Four sealed lead-acid batteries ride in a buoy and must not shift on their tray. Each is 230 x 138 mm and weighs 19 kg; from the tray's centre they stand at x = ±124, y = ±78 mm. This part holds their feet against 1.5 g sideways, about 280 N each. The tray is a disc of 650 mm. Posts of 25 mm diameter rise from it at x = ±170, y = ±215, and the part goes in between them along x. Four M8 clamp rods pass at x = ±124, y = ±168, and 16 x 3 mm tube spacers stand on the part round them. Acid may leak. Twenty a year.

Acid and rubbing cases rule out bare metal, so the frame is polypropylene sheet, 12 mm thick and cut on a router; a laser would melt the edges of so thick a sheet. A 6 mm cutter gets into the windows' 4 mm corners. At 280 N on a face 138 x 12 mm, a case presses with only 0.17 MPa.

Four windows of 234 x 142 mm leave 2 mm of play round each battery. The webs between them are 14 mm wide. Outside, 384 mm across y leaves 10.5 mm to the posts on either side, so the frame slides in after the rack is welded. The length is 524 mm. With corners rounded to 40 mm it reaches 309 mm from the centre, well inside the tray's edge.

The clamp rods pass through 9 mm holes. Their spacers bear on only 122 mm² of plastic each, so the nuts are tightened lightly: polypropylene creeps.

The model, in CadQuery:

```python
"""Battery frame. Of plastic, so that it neither chafes the cases nor minds acid."""

import cadquery as cq

CLEAR = {2: 2.4, 3: 3.4, 4: 4.5, 5: 5.5, 6: 6.6, 8: 9, 10: 11, 12: 13, 16: 18, 20: 22}


def corners(x, y):
    return [(x, y), (-x, y), (-x, -y), (x, -y)]


BATTERY = (230, 138, 210)
BATTERY_AT = corners(124, 78)
BATTERY_PLAY = 2
BATTERY_FRAME = (524, 384, 12)
FRAME_R = 40
CLAMP_RODS = corners(BATTERY_AT[0][0], 168)
WINDOW_R = 4

thickness = BATTERY_FRAME[2]

windows = (
    cq.Workplane("XY")
    .pushPoints(BATTERY_AT)
    .rect(BATTERY[0] + 2 * BATTERY_PLAY, BATTERY[1] + 2 * BATTERY_PLAY)
    .extrude(thickness)
    .edges("|Z")
    .fillet(WINDOW_R)
)

result = (
    cq.Workplane("XY")
    .rect(*BATTERY_FRAME[:2])
    .extrude(thickness)
    .edges("|Z")
    .fillet(FRAME_R)
    .cut(windows)
    .cut(cq.Workplane("XY").pushPoints(CLAMP_RODS).circle(CLEAR[8] / 2).extrude(thickness))
)
```
